In a printer's lid sits the still half of a guillotine that cuts 80 mm paper; 50,000 a year. Heights are from the lid frame's top face, on which it lies, and distances from the upright paper. The frame ends 3 mm behind the paper, has screw holes 34 mm either side of centre and 18 mm back, and carries a spring strip that begins 25 mm back. The moving blade, 89 mm wide, approaches from the front with its underside at 0.4 mm, pressed down with 14 N, and travels 10 mm. Its V edge starts 5 mm in front of the paper at the margins. Ahead of that, beyond 41 mm from centre, run two horns that start 2.6 mm in front; their noses are undercut to a height of 1.2 mm and slope down at 20 degrees. The lid may ride up 0.44 mm when latched, and the blades part whenever it opens. The edge has to last in paper dust.

The two blades meet afresh at every cut, so this one must lift the other on to its edge. I make it 1 mm thick, which puts its top 0.6 mm above the moving blade's underside. Two ears, outside the paper from 41.5 mm out, reach 1.9 mm in front of it. Their ramps start 0.5 mm high and rise at 20 degrees to crests about 1 mm ahead of the cutting edge, so the horns are up before the V edge arrives.

With the lid ridden up 0.44 mm, the ramp's foot is still 0.26 mm under the horn's nose. That is little, and worth measuring on first pieces.

The straight edge stands 0.5 mm behind the paper. It is bevelled at 45 degrees from below, so the top corner does the shearing. I use 420 stainless, blanked soft, hardened, then ground flat and on edge and ramps. The plate runs back 23.5 mm from the paper, clear of the spring strip, and two 3.4 mm holes take the screws.

The part in FreeCAD (millimetres):

```python
"""Fixed blade. z = 0 is the lid frame's top face; y runs forward, and the paper stands at y = 121."""

from math import radians, tan

import FreeCAD as App
import Part
from FreeCAD import Vector

CLEAR = 3.4
BLADE_SCREWS = [(-34, 103), (34, 103)]
BLADE_T = 1
BLADE_W = 89
FIXED_Y = (97.5, 120.5)
EAR_X = 41.5
EAR_Y = 122.9
ANVIL_BEVEL = 45
HORN_BEVEL = 20
RAMP_LEAD = 0.5


def slope(angle):
    return tan(radians(angle))


def prism(points, direction):
    return Part.Face(Part.makePolygon(points + points[:1])).extrude(direction)


def bevel(half_length, y, z, angle):
    """What the wheel takes off along the edge at y: the metal lies towards -Y and rises from z (falls, with a negative angle)."""
    profile = [(y + 1, z - slope(angle)), (y - 4, z + 4 * slope(angle)), (y + 1, z + 4 * slope(angle))]
    return prism([Vector(-half_length, py, pz) for py, pz in profile], Vector(2 * half_length, 0, 0))


(rear, edge), half = FIXED_Y, BLADE_W / 2

outline = [
    (-half, rear), (half, rear), (half, EAR_Y), (EAR_X, EAR_Y),
    (EAR_X, edge), (-EAR_X, edge), (-EAR_X, EAR_Y), (-half, EAR_Y),
]
blade = prism([Vector(x, y, 0) for x, y in outline], Vector(0, 0, BLADE_T))

rear_corners = [
    e for e in blade.Edges
    if e.BoundBox.ZLength > BLADE_T / 2 and abs(e.CenterOfMass.y - rear) < 1e-6
]
blade = blade.makeFillet(2, rear_corners)

for x, y in BLADE_SCREWS:
    blade = blade.cut(Part.makeCylinder(CLEAR / 2, BLADE_T + 2, Vector(x, y, -1)))

blade = blade.cut(bevel(EAR_X, edge, BLADE_T, -ANVIL_BEVEL))
blade = blade.cut(bevel(half + 1, EAR_Y, BLADE_T - RAMP_LEAD, HORN_BEVEL))

result = blade.removeSplitter()
Part.show(result)
```
